- Closes a drone's battery case for good, and latches the pack into the body until a thumb releases it.
- Datum: middle of the case's front end, at its rim; y toward the tail, z up; mm.
- Case: 33.4 wide to y 62.1, then 36.2 to y 70.1; side walls 0.9. Windows in both sides at y 4.4 and 57.5, 4.4 wide, top edge 7.5 below the rim.
- Inside: cell 30 wide, y 8 to 50, top at z -1.2; connector y 0 to 6, 9 wide, top at z -0.1; bulkhead up to the rim, y 50.4 to 51.3; behind it the charger, 20 wide, y 55.85 to 68.85, top at z -5.3.
- Rim notch at the tail end, 24 wide and 3 deep, leaves room for thumb travel.
- The body's deck lies at z 1.1 as far as y 62. It has a catch opening 7 wide, y 56.3 to 60.3.
- No tools for release; hundreds of battery changes.
- 200,000 a year, closed by hand.

Plate, hooks and latch are one ABS moulding, so closing the case takes a push and no screws. The plate is 0.9 mm thick and leaves 0.2 mm under the deck.

The latch is a tongue cut free in the plate, 22 mm wide and 18.8 mm long, rooted at the bulkhead. It bends behind the cell, never onto it. Its barb reaches about 0.6 mm into the deck. Pressed 3 mm down at the tip, the tongue lowers the barb by about 0.9 mm, and the notch's floor stops it there. The strain is about 1.2 %, low enough for frequent use if the tongue's root has no sharp corners. Slots with square ends would put them there, and hundreds of battery changes could start a crack. So both slots, 1 mm wide, end round, with a radius of 0.5 mm. Ribs outside the body give the thumb a grip.

Four hooks, 7.5 mm long and 1 mm thick, snap into the windows. They sit ahead of the cell and behind it, since beside it only 0.8 mm is free. Snapping in bends them 0.4 mm, a strain of 1.5 × 1 × 0.4/7.5² = 1.1 %.

A notch in the plate above each hook lets the mould reach the barb, so no slides are needed.

The part in build123d (millimetres):

```python
"""Battery lid."""

import math
from build123d import *

WALL, STOUT_WALL = 0.9, 1.0  # the second where a wall is loaded or hard to fill
PLAY = 0.1  # between mouldings that move, a side
BODY_X = 18.4
PACK_X = 16.7
PACK_L = 70.1
CAP_L = 8
CELL = (30, 42, 8)
CELL_Y = 8
BULKHEAD_Y = CELL_Y + CELL[1] + 0.4  # it shuts the cell off from the latch and the charger
LATCH_W = 22
LATCH_ROOT = BULKHEAD_Y + WALL
LATCH_BARB_Y = 60.2
LATCH_BARB = 0.8
SNAPS, SNAP_W, SNAP_L, SNAP_BARB, GRIP_RIBS = (4.4, 57.5), 4, 7.5, 0.4, (64.4, 66.4, 68.4)  # the lid's hooks lie ahead of the cell and behind it


def outline(corners):
    """A face from its corners, (x, y) or (x, y, radius), anticlockwise."""
    turns = []
    for before, corner, after in zip([corners[-1], *corners], corners, [*corners[1:], corners[0]]):
        p, radius = Vector(corner[:2]), corner[2] if len(corner) > 2 else 0
        u, v = (Vector(before[:2]) - p).normalized(), (Vector(after[:2]) - p).normalized()
        reach = radius / math.tan(math.radians(u.get_angle(v)) / 2) if radius else 0
        turns.append((p + u * reach, -u, p + v * reach))
    return joined(turns)


def joined(turns):
    """A face from arcs (start, heading, end), with a straight line from each to the next."""
    edges = []
    for (start, heading, end), (following, _, _) in zip(turns, [*turns[1:], turns[0]]):
        if (end - start).length > 1e-6:
            edges.append(Edge.make_tangent_arc(start, heading, end))
        edges.append(Edge.make_line(end, following))
    return Face(Wire(edges))


def whole(half):
    """The corners of a symmetric outline from those of its +x half."""
    return [*half, *[(-c[0], *c[1:]) for c in reversed(half) if c[0]]]


def inset(corners, by):
    """The corners of an outline whose sides are moved in, all alike or each by its own amount."""
    moves, points, moved = by if isinstance(by, list) else [by] * len(corners), [Vector(c[:2]) for c in corners], []
    for k, p in enumerate(points):
        u, v = (p - points[k - 1]).normalized(), (points[(k + 1) % len(points)] - p).normalized()
        turn = u.cross(v).Z
        q = p + (v * moves[k - 1] - u * moves[k]) / turn
        radius = corners[k][2] if len(corners[k]) > 2 else 0
        moved.append((q.X, q.Y, radius and max(radius - math.copysign(1, turn) * moves[k], 0.3)))
    return moved


def block(x0, x1, y0, y1, radius=0):
    return outline([(x0, y0, radius), (x1, y0, radius), (x1, y1, radius), (x0, y1, radius)])


def straight(face, z0, z1):
    return Solid.extrude(Pos(0, 0, z0) * face, (0, 0, z1 - z0))


def across(face, plane, reach=60):
    """A side view drawn through to both sides of its plane."""
    return Solid.extrude(plane.offset(-reach) * face, plane.z_dir * 2 * reach)


def ruled(*levels):
    """A faceted solid through (corners, z) levels."""
    return Solid.make_loft([(Pos(0, 0, z) * outline(corners)).outer_wire() for corners, z in levels], ruled=True)


def pair(*shapes, plane=Plane.YZ):
    return [*shapes, *[s.mirror(plane) for s in shapes]]


TONGUE_W = 1.2


def pack_plan(wall=0.0):
    """The case, and the wider cap that stands outside the tail."""
    cap = PACK_L - CAP_L
    return inset(whole([(PACK_X, 0, 1.2), (PACK_X, cap), (BODY_X - 0.3, cap), (BODY_X - 0.3, PACK_L, 2)]), wall)


face, half = PACK_X - WALL - 2 * PLAY, SNAP_W / 2  # a hook's outer face, where its barb stands
level = lambda x0, x1, y: [(x0, -y), (x1, -y), (x1, y), (x0, y)]
stem = ruled((level(face - STOUT_WALL, face, half), -SNAP_L), (level(face - STOUT_WALL - PLAY, face - PLAY, half + PLAY), 0))
tip = face + PLAY + SNAP_BARB
barb = across(outline([(face - STOUT_WALL, -SNAP_L), (face - STOUT_WALL, -SNAP_L - 1.2), (face - PLAY, -SNAP_L - 1.2), (tip, -SNAP_L - 0.2), (tip, -SNAP_L)]),
              Plane.XZ, half)
with BuildPart() as lid:
    with BuildSketch():
        add(outline(pack_plan()))
        with Locations(*[(s * (LATCH_W + 1) / 2, LATCH_ROOT + PACK_L / 2) for s in (-1, 1)]):
            SlotOverall(PACK_L, 1, rotation=90, mode=Mode.SUBTRACT)  # round at the latch's root, where a square corner could crack
    extrude(amount=WALL)
    with BuildSketch():
        with Locations(*[(s * (PACK_X - WALL - PLAY / 2 - TONGUE_W / 2), CELL_Y + CELL[1] / 2) for s in (-1, 1)]):
            Rectangle(TONGUE_W, CELL[1])  # tongues that lap the seam along the cell
    extrude(amount=-WALL)
    # four hooks with square catching faces, each under a notch through which the mould forms it
    add(pair(*[Pos(0, y) * part for y in SNAPS for part in (stem, barb)]))
    add(pair(*[straight(block(face - PLAY, PACK_X + 1, y - half, y + half), 0, WALL) for y in SNAPS]), mode=Mode.SUBTRACT)
    add(across(outline([(LATCH_BARB_Y - 3, WALL), (LATCH_BARB_Y, WALL), (LATCH_BARB_Y, WALL + LATCH_BARB),
                        (LATCH_BARB_Y - 0.6, WALL + LATCH_BARB)]), Plane.YZ, 3))
    with BuildSketch(Plane.XY.offset(WALL)):
        with Locations(*[(0, y + 0.9) for y in GRIP_RIBS]):
            Rectangle(LATCH_W - 6, WALL)  # thumb ribs
    extrude(amount=0.8)

result = lid.part
```
